An inversion table's stand folds where its front legs meet its rear legs. Each joint has two of these side plates, fixed to the sides of the front leg and lying astride the rear leg.

Datum: the bed's pivot axis on the rear leg; y runs down that leg, x toward the front leg.

- Rear leg: 35 mm square, centred on x = 0.
- Front leg: 38 mm square. Its axis crosses the rear leg's at y = 111, at 64°, and its slanted end butts on the rear leg from y = 98 to 141.
- Fold axis at (0, 178), on a 12 mm sleeve.
- Removable 8 mm locking pin at (0, 121).
- Load: on a smooth floor the user spreads the legs with 200 Nm per joint, which the butt and the fold axis resist.
- Dry indoor use.
- 40,000 a year.

The butt's far edge lies 80 mm from the fold axis, so 200 Nm puts about 2,500 N on the sleeve, or 1,250 N per plate. In 3 mm plate that is 1,250/(12 × 3) = 35 MPa of bearing, which S235 carries easily. It also welds well to the leg.

At 40,000 a year the plate is a flat blank, pierced and blanked in one stroke, then welded and powder coated. One shape serves both sides.

The strip along the rear leg is 33 mm wide, just inside the leg's 35 mm. A tongue runs 66 mm along the front leg's axis from the crossing point and narrows to 25 mm, which leaves 6.5 mm of the leg's face on each side for the weld. Because the front leg is wider, the plates stand 1.5 mm clear of the rear leg on each side.

The holes are 12.3 mm for the sleeve and 8.4 mm for the pin. Corners are rounded to 5 mm.

The model, in CadQuery:

```python
"""Hinge plate."""

from math import cos, radians, sin
import cadquery as cq

LEG_ANGLE = 58
PIVOT_Z = 972
FRONT_Y = -476
LEG = 35
FLOOR_D = 38
FLOOR_CAP = 3
PLATE_T = 3
PIN_AT, HINGE_AT = 121, 178  # down the rear leg from the pivot
PIN_HOLE = 8.4
SPACER_HOLE = 12.3
LEAN = radians(LEG_ANGLE)
FLOOR_Z = FLOOR_D / 2 + FLOOR_CAP
REAR_L = (PIVOT_Z - FLOOR_Z) / sin(LEAN)
REAR_Y = REAR_L * cos(LEAN)
APEX_L = (REAR_Y - FRONT_Y) / 2 / cos(LEAN)  # from either floor tube to where the legs' axes cross
APEX_ANGLE = 180 - 2 * LEG_ANGLE


def polar(r, angle):
    """A point at an angle from +y toward +x."""
    return r * sin(radians(angle)), r * cos(radians(angle))


top, bottom, edge, reach = PIN_AT - 16, HINGE_AT + 27, LEG / 2 - 1, 66
toe = cq.Vector(*polar(reach, APEX_ANGLE)) + cq.Vector(0, REAR_L - APEX_L)
half = cq.Vector(*polar(LEG / 2 - 5, APEX_ANGLE + 90))

plate = (
    cq.Workplane("XY")
    .polyline([(-edge, top), (edge, top), toe + half, toe - half, (edge, bottom), (-edge, bottom)])
    .close()
    .extrude(PLATE_T)
    .edges("|Z")
    .fillet(5)
)
for y, d in ((PIN_AT, PIN_HOLE), (HINGE_AT, SPACER_HOLE)):
    plate = plate.faces(">Z").workplane(origin=(0, y, 0)).hole(d)

result = plate
```
